Design the part that carries a floating window in an oven door. It lies against the front of a steel liner with a 277.6 mm square opening. From the window's centre, M5 weld studs stand on the liner at ±51 mm across and ±150 mm up, each with a flange at its foot, 6.5 mm across and 1 mm high. Vent slots in the liner begin 158.8 mm above the centre, and a latch opening begins 144 mm to one side. Four 6 mm guide pins, welded to the window's tray, pass through at ±123 mm both ways. Each has a 7.9 mm shoulder behind and a 9 mm washer in front as end stops, and a spring that pushes forward with 20 to 31 N. A sheet-metal tunnel, 216 mm square inside, is welded to the front round the view. Volume: 600 a year.

Spring force, the window's weight and its end stops load this part only lightly, so a flat laser-cut plate of 1.52 mm DC01 is enough, and the tunnel welded round its opening stiffens it.

Its outline comes from the liner. At 316 mm high it laps the liner above and below the opening, where the studs are, and stops 0.8 mm short of the vent slots. At 276 mm wide it keeps clear of the latch. The view is cut 216 mm square, flush with the tunnel's inside.

The guide holes matter most. Welded pins are never exactly in place, and the glass must tilt to bed evenly on its seal, so the holes are 6.8 mm for 6 mm pins. They can't be much larger, since the 7.9 mm shoulder has to stop on their edge even when a pin sits to one side. The stud holes are 7 mm, to pass the studs' flanges, so that the plate lies flat on the liner. Powder coating follows the tunnel's welding.

The part in OpenSCAD (millimetres):

```openscad
// Spring plate.

$fn = 96;

SHEET = 1.21;
STOUT = 1.52;
SIGHT = 216;
GUIDE_SPAN = 246;
GUIDE_HOLE = 6.8;
SPRING_PLATE = [276, 316];
SPRING_PLATE_STUDS = [102, 300];

eps = 0.01;

module rounded_rectangle(size, r) {
    offset(r = r)
        square([size[0] - 2 * r, size[1] - 2 * r], center = true);
}

module corners(wide, high) {
    for (a = [-1, 1], b = [-1, 1])
        translate([a * wide / 2, b * high / 2, 0])
            children();
}

module hole(r) {
    translate([0, 0, -eps])
        cylinder(r = r, h = STOUT + 2 * eps);
}

difference() {
    linear_extrude(height = STOUT)
        difference() {
            rounded_rectangle(SPRING_PLATE, 6);
            rounded_rectangle([SIGHT, SIGHT], SHEET);
        }

    // loose, for the welded pins' scatter, and so that the glass can tilt onto the gasket
    corners(GUIDE_SPAN, GUIDE_SPAN)
        hole(GUIDE_HOLE / 2);

    corners(SPRING_PLATE_STUDS[0], SPRING_PLATE_STUDS[1])
        hole(3.5);
}
```
